Goods of up to 10 kg lie in a robot's drawer, on a sliding carriage. Design the bottom and rear of its bin, 150 a year; the bin must lift off for cleaning with two screws. Measured forward from the carriage's rear flange and up from its top: M4 threads lie at 277 mm, 84 mm either side of the middle. Two pins with 7 mm heads stand forward from the flange, 14 mm up and 55 mm either side. The corner between flange and top has a 3 mm inside radius. The bin's aluminium side sheets lean outward, with 307.6 mm between them at the carriage's top and 319 mm at their upper edge, 181 mm up. The front panel's back is at 318 mm.

Bottom and rear are one sheet with one fold, so there is no seam across the back corner where spills collect. The inside radius is 2 mm in 1.5 mm sheet, which makes 3.5 mm outside and lets the bin sit fully into the carriage's 3 mm corner.

The carriage supports the middle of the floor, and welds to the side sheets and front hold its edges, so 1.5 mm of aluminium is enough for 10 kg.

To come off with only two screws, the bin has to hook on at the back. Two 7.8 mm holes in the rear wall slip over the 7 mm pin heads as the bin is pushed home. Then two screws through 4.5 mm holes near the front hold it down.

The side edges follow the leaning sides, from 307.5 mm wide at the bottom to 319 mm at the top, and leave almost no gap for the weld. It is laser cut and folded, and powder coated after the bin is welded, so the joints are covered too.

CAD program (FreeCAD, mm):

```python
"""Upper bin floor. x points forward and z up; the front of the carriage's rear flange lies at x = -149, and the carriage's top at z = 46."""

import math
import FreeCAD as App
import Part
from FreeCAD import Vector

FRONT_X = 171
FAR = 320
FRONT_T = 2
BIN_T, BIN_Z, BIN_H, BIN_BACK, BIN_HALVES, BIN_LEANS = 1.5, 5, 222, -149, (158, 154), (-1.3, 1.8)
CARRIAGE_Z = 43
CARRIAGE_T = 3
BIN_SCREW_AT = (128, 84)
BIN_PIN_AT = (55, 60)
CARRIAGE_TOP = CARRIAGE_Z + CARRIAGE_T
CLEAR = {3: 3.4, 4: 4.5, 5: 5.5, 6: 6.6, 8: 9}  # clearance holes
SIDES = (-1, 1)


def folded(points, thickness, radius):
    """The section of a sheet that is folded square along a middle line, with that inside radius."""
    start, corner, end = points
    a = (corner - start).normalize()
    b = (end - corner).normalize()
    half = thickness / 2
    centre = corner + (b - a) * (radius + half)

    def bend(r):
        return centre - b * r, centre + (a - b) * (r / math.sqrt(2)), centre + a * r

    outer, inner = bend(radius + thickness), bend(radius)
    edges = [
        Part.LineSegment(start - b * half, outer[0]),
        Part.Arc(*outer),
        Part.LineSegment(outer[2], end + a * half),
        Part.LineSegment(end + a * half, end - a * half),
        Part.LineSegment(end - a * half, inner[2]),
        Part.Arc(*inner[::-1]),
        Part.LineSegment(inner[0], start + b * half),
        Part.LineSegment(start + b * half, start - b * half),
    ]
    return Part.Face(Part.Wire([edge.toShape() for edge in edges]))


def drill(part, points, d, z, depth):
    """Holes down from a height to a depth."""
    return part.cut([Part.makeCylinder(d / 2, depth, Vector(x, y, z - depth)) for x, y in points])


def blind_hole(part, places, way, d, depth):
    """Holes into faces."""
    return part.cut([Part.makeCylinder(d / 2, 2 * depth, place - way * depth, way) for place in places])


BIN_SCREW_HOLES = [(BIN_SCREW_AT[0], side * BIN_SCREW_AT[1]) for side in SIDES]
BIN_PINS = [Vector(BIN_BACK, side * BIN_PIN_AT[0], BIN_PIN_AT[1]) for side in SIDES]
k = 1

inside = lambda z: BIN_HALVES[k] - BIN_T + (z - BIN_Z) * math.tan(math.radians(BIN_LEANS[k])) - 0.02
low, top = CARRIAGE_TOP, BIN_Z + BIN_H
face = FRONT_X - FRONT_T

section = folded([
    Vector(BIN_BACK + BIN_T / 2, -FAR, top),
    Vector(BIN_BACK + BIN_T / 2, -FAR, low + BIN_T / 2),
    Vector(face, -FAR, low + BIN_T / 2),
], BIN_T, 2)
floor = section.extrude(Vector(0, 2 * FAR, 0))

outline = Part.makePolygon([
    Vector(-FAR, -inside(0), 0),
    Vector(-FAR, inside(0), 0),
    Vector(-FAR, inside(top + 1), top + 1),
    Vector(-FAR, -inside(top + 1), top + 1),
    Vector(-FAR, -inside(0), 0),
])
floor = floor.common(Part.Face(outline).extrude(Vector(2 * FAR, 0, 0)))

floor = drill(floor, BIN_SCREW_HOLES, CLEAR[4], low + BIN_T, BIN_T)
floor = blind_hole(floor, BIN_PINS, Vector(1, 0, 0), 7.8, 2 * BIN_T)

result = floor
Part.show(result)
```
